Design the straight tube between the shoulder and the elbow of a robot arm. Its end faces are 386.7 mm apart. At each end a turned aluminium piece is permanently joined to it. That piece enters the tube with a round spigot 6 mm long, which will be turned to your bore with 0.05 mm radial play.

The arm's 12.5 kg payload acts 983 mm from the tube's middle, square to it. Bending of this tube alone may lower the payload by at most 0.3 mm. The largest bending moment is 690 N m, in an emergency stop. Wires with their plugs pass through, so keep at least 60 mm clear inside. Outside there is room for 125 mm. The arm is lifted by hand, so weight counts. We build 4,000 arms a year, for indoor use with some splashes.

Stiffness sets the section, not strength. I choose 110 × 6 mm tube in 6061-T6, which welds to the aluminium ends. Its second moment of area is 2.66 million mm⁴. The payload's 120 N m at the middle then lowers the load by 120,500 × 387 × 983 / (69,000 × 2.66 million) = 0.25 mm. A 4 mm wall would give 0.35 mm and fail.

The tube weighs about 2.0 kg. It is sawn from an extrusion, so the only machining is at the ends. An extruded bore is not round enough for a spigot with 0.05 mm play, so each end is bored to 99 mm, 0.5 mm into the wall. The seat is 7 mm deep for the 6 mm spigot, and a short cone leads back to the bore. At the seat, 690 N m gives 690,000 / 44,900 = 15 MPa, which is little even for metal softened by welding.

The model, in build123d:

```python
"""Upper tube."""

import math
from dataclasses import dataclass
from build123d import *

UPPER_ARM = 612.7
BEARING_SECTION = 6
SHIELD_DEPTH = 7
STAR_THICKNESS = 2
PIN_COLLAR = 2.5
BOARD = 1.6
PLATE = 1.5
LOWER_POST = 15
INNER_POSTS = (32, 180, 320)
SINK_IN = 14
SPRING_CONE = 0.35
LINING = 0.5
DRIVE_WASHER = 1
CLUTCH_SHIM = 0.3
CHIP = 0.9
AIR_GAP = 0.4
DISC_R = 15
CODE_RING = 4.2
CODE_SHIM = 0.5
GRIP_FLANGE_R = 6


@dataclass(frozen=True)
class Size:
    """A joint module. Its origin is where the port's axis meets the joint's; the port looks along +x, the lid along +z."""

    name: str
    r: float  # barrel
    out: float  # to the output's band
    port: float  # to the port's band
    band: float
    blend: float
    rim: float  # middle of the sloping rim
    slope: float
    top: float  # of the lid
    crown: float  # its lean, as a share of the rim's
    posts: tuple  # angles of the lid's screws
    post_r: float
    clamped: bool
    wall: float
    stock: float  # machining allowance
    mouth: float  # radius of the wear ring's seat
    gear: tuple  # size, outer radius, length, pitch radius, circular spline's radius and width
    bolts: tuple  # thread, count, radius and length on the housing, radius and length on the output
    motor: tuple  # radius, stack, end winding, gap radius, rotor bore radius, bare rim
    shaft: tuple  # radii: bearing seats, ends, bore
    press: float  # of the wave generator, on the radius: twice the IT6 of shaft and bore
    slip_spring: tuple  # thickness, free height, newtons
    shim_r: float  # DIN 988
    pin_r: float
    key_depth: float  # of the lid's pockets in the wall
    post_lengths: tuple  # board to plate; plate to lid on its high and its low side

    face = property(lambda s: -s.out)
    middle = property(lambda s: s.face - s.band / 2)
    spline = property(lambda s: s.face + (6 if s.clamped else 4))
    web = property(lambda s: s.face - (1.5 if s.clamped else 3))
    hub = property(lambda s: s.web - 5.5)
    seat = property(lambda s: s.spline + s.gear[2])
    floor = property(lambda s: s.seat + s.bolts[0] + (4 if s.clamped else 3))
    stack = property(lambda s: s.seat + SHIELD_DEPTH + 1 + s.motor[2])
    bulkhead = property(lambda s: s.stack + s.motor[1] + s.motor[2] + 2)
    deck = property(lambda s: s.bulkhead + 10)
    star = property(lambda s: s.deck + PIN_COLLAR + 1)
    linings = property(lambda s: (s.star - LINING, s.star + STAR_THICKNESS))
    washers = property(lambda s: (s.linings[0] - DRIVE_WASHER, s.linings[1] + LINING))
    spring_seat = property(lambda s: s.washers[0] - s.slip_spring[0] - SPRING_CONE)
    flats = property(lambda s: s.washers[0] - SPRING_CONE)
    board = property(lambda s: s.deck + LOWER_POST)
    code_ring = property(lambda s: s.board - CHIP - AIR_GAP - CODE_RING)
    code_shim = property(lambda s: s.code_ring - CODE_SHIM)
    plate = property(lambda s: s.board + BOARD + s.post_lengths[0])
    clip = property(lambda s: s.washers[1] + DRIVE_WASHER + CLUTCH_SHIM)
    bearing_r = property(lambda s: s.shaft[0] + BEARING_SECTION)
    shield_r = property(lambda s: s.bolts[2] - s.bolts[0])
    pilot_r = property(lambda s: s.motor[0] + 0.7)
    lead_r = property(lambda s: s.motor[0] - 5.5)
    lead_angle = property(lambda s: 228 if s.clamped else 240)
    inner_posts = property(lambda s: INNER_POSTS if s.clamped else ())  # just outside the star: 50 N on a terminal moves the encoder's chip by 0.05
    inner_post_r = property(lambda s: s.pin_r + 3)
    sink_y = property(lambda s: SINK_IN - s.board_r)
    board_r = property(lambda s: s.post_r + 4)
    code_ring_r = property(lambda s: max(DISC_R, s.shaft[1] + 2))
    notch_r = property(lambda s: s.board_r - GRIP_FLANGE_R)
    rise = property(lambda s: math.tan(math.radians(s.slope)))

    def lid_post(self, angle):
        return self.post_lengths[2 if 90 < angle < 270 else 1]

    def lid_boss(self, angle):
        return self.plate + PLATE + self.lid_post(angle)


LARGE = Size("Large", r=75.5, out=81, port=81, band=14, blend=9, rim=60, slope=16, top=98, crown=0.3, posts=(32, 148, 212, 328), post_r=64, clamped=True, wall=5, stock=1.5, mouth=71,
             gear=(32, 71, 42, 40.6, 55, 16), bolts=(5, 12, 66, 35, 50, 16), motor=(50, 23, 5.5, 37, 25.5, 2.2), shaft=(20, 17.5, 15),
             press=0.032, slip_spring=(0.8, 1.7, 340), shim_r=22.5, pin_r=36, key_depth=1.7, post_lengths=(25, 15, 5))
MEDIUM = Size("Medium", r=60, out=62, port=65, band=14, blend=6, rim=44, slope=20, top=80, crown=0.45, posts=(32, 148, 212, 328), post_r=50, clamped=True, wall=4, stock=1.5, mouth=55,
              gear=(25, 55, 34, 31.7, 42.5, 11), bolts=(4, 12, 51, 30, 36, 16), motor=(40, 18, 5, 29.5, 20, 2), shaft=(15, 12.5, 10),
              press=0.026, slip_spring=(0.7, 1.4, 195), shim_r=17.5, pin_r=30, key_depth=1.5, post_lengths=(15, 5, 5))
SMALL = Size("Small", r=45, out=59, port=49.85, band=11, blend=8, rim=36, slope=16, top=58, crown=0.3, posts=(60, 180, 300), post_r=35.5, clamped=False, wall=3, stock=0.5, mouth=42,
             gear=(17, 40, 28, 21.6, 30, 9), bolts=(3, 12, 37, 25, 27, 12), motor=(30, 10, 4.5, 21.5, 16.5, 1.8), shaft=(10, 8.5, 6.75),
             press=0.022, slip_spring=(0.5, 1.1, 83), shim_r=12, pin_r=24, key_depth=0.7, post_lengths=(11, 6, 6))
UPPER_TUBE_R, UPPER_TUBE_WALL, FORE_TUBE_R, FORE_TUBE_WALL = 55, 6, 42.5, 3
TUBE_SPIGOT = 6
TUBE_COUNTERBORE = 0.5
TUBE_ENDS = {  # joint size, tube radius and wall, length of the flare, length from the band's middle to the tube
    "Shoulder tube end": (LARGE, UPPER_TUBE_R, UPPER_TUBE_WALL, 21, 40),
    "Elbow tube end": (MEDIUM, UPPER_TUBE_R, UPPER_TUBE_WALL, 7, 26),
    "Forearm tube end": (MEDIUM, FORE_TUBE_R, FORE_TUBE_WALL, 16, 35),
    "Wrist tube end": (SMALL, FORE_TUBE_R, FORE_TUBE_WALL, 5, 22),
}
UPPER_TUBE = UPPER_ARM - LARGE.port - MEDIUM.port - LARGE.band - TUBE_ENDS["Shoulder tube end"][4] - TUBE_ENDS["Elbow tube end"][4]


def section(corners):
    """A half section through corners (r, z); a third number rounds the corner, or chamfers it if it is negative."""
    with BuildSketch(Plane.XZ) as half:
        with BuildLine():
            Polyline([tuple(c[:2]) for c in corners], close=True)
        make_face()
        for r, z, size in (c for c in corners if len(c) > 2):
            corner = half.vertices().sort_by_distance((r, z, 0))[0]
            fillet(corner, size) if size > 0 else chamfer(corner, -size)
    return half.sketch


def link_tube_profile(r, wall, length):
    bore, seat, depth = r - wall, r - wall + TUBE_COUNTERBORE, TUBE_SPIGOT + 1
    return [(seat, 0, -0.3), (r, 0), (r, length), (seat, length, -0.3), (seat, length - depth), (bore, length - depth - 2), (bore, depth + 2), (seat, depth)]


r = UPPER_TUBE_R
wall = UPPER_TUBE_WALL
length = UPPER_TUBE

with BuildPart() as tube:
    revolve(section(link_tube_profile(r, wall, length)), Axis.Z)

result = tube.part
```
